The hatches of a drone are thin sheet and must be smooth outside. Their screws need a seat that the sheet can't give.

- The sheet is 1.5 mm thick, with a 9 mm hole at each screw.
- The screw is an M3 with a 90° countersunk head, 6.72 mm across. It must end flush with the sheet's outer face, which is the datum.
- Below the hatch, a flat boss 10 mm across lies 3.2 mm under the datum. The screw must pull the hatch down onto it.
- Air suction lifts the hatch with about 15 N at each screw.
- A foam gasket under the hatch's edge, 6 mm wide and squeezed from 3 mm to 2.1 mm, pushes it up too. The nose hatch has the most of it, about 380 mm to a screw.
- The piece stays with the hatch when the hatch comes off.
- Sun, dust and rain, up to 45 °C.
- Twelve to an aircraft, 720 a year.

A 1.5 mm sheet is thinner than the screw's head, so the countersink moves into a small cup bonded in from below. It is printed in PA12 powder, where hundreds fit in one build, and painted with the hatch's colour.

The cup is 3.2 mm high, from the outer face down to the boss, so the screw clamps cup on boss and doesn't bend the sheet. Its 8.8 mm shank fills the 9 mm hole. The 90° seat narrows from 6.72 mm to a 3.4 mm bore, with 1.5 mm of straight bore below it. About 1 mm of wall remains round the head.

A flange 12 mm across and 1.3 mm thick lies under the sheet with 0.4 mm for glue. That glue holds the hatch down against suction and gasket. Soft closed-cell foam squeezed by 30% pushes back with about 0.03 MPa, so 380 mm of it, 6 mm wide, gives 68 N. With the suction's 15 N that is 83 N on a ring of 49 mm², or 1.7 MPa. Toughened acrylic glue holds several times that on PA12, and the foam's push eases with time.

The model, in CadQuery:

```python
"""Hatch cup. Bonded into a hatch from below, as the sheet is too thin for a countersink; the screw draws it down on the boss below."""

import cadquery as cq

SLIP = 0.2  # play of the cup's shank in the hatch's hole, on the diameter
CLEAR = {3: 3.4, 4: 4.5, 5: 5.5, 6: 6.6}  # clearance holes
CUP_D, CUP_FLANGE, CUP_H, SUNK_HEAD = 9, (12, 1.3), 3.2, (6.72, 1.86)  # a cup sinks each screw flush in its hatch; the head is that of ISO 10642 M3


def turned(profile):
    """A round piece from its half section: (radius, place along the axis)."""
    return cq.Workplane("XZ").polyline(profile).close().revolve(360, (0, 0, 0), (0, 1, 0))


(flange, thickness), head, bore, r = CUP_FLANGE, SUNK_HEAD[0] / 2, CLEAR[3] / 2, (CUP_D - SLIP) / 2

result = turned([(head, 0), (r, 0), (r, thickness - CUP_H), (flange / 2, thickness - CUP_H), (flange / 2, -CUP_H), (bore, -CUP_H), (bore, bore - head)])
```
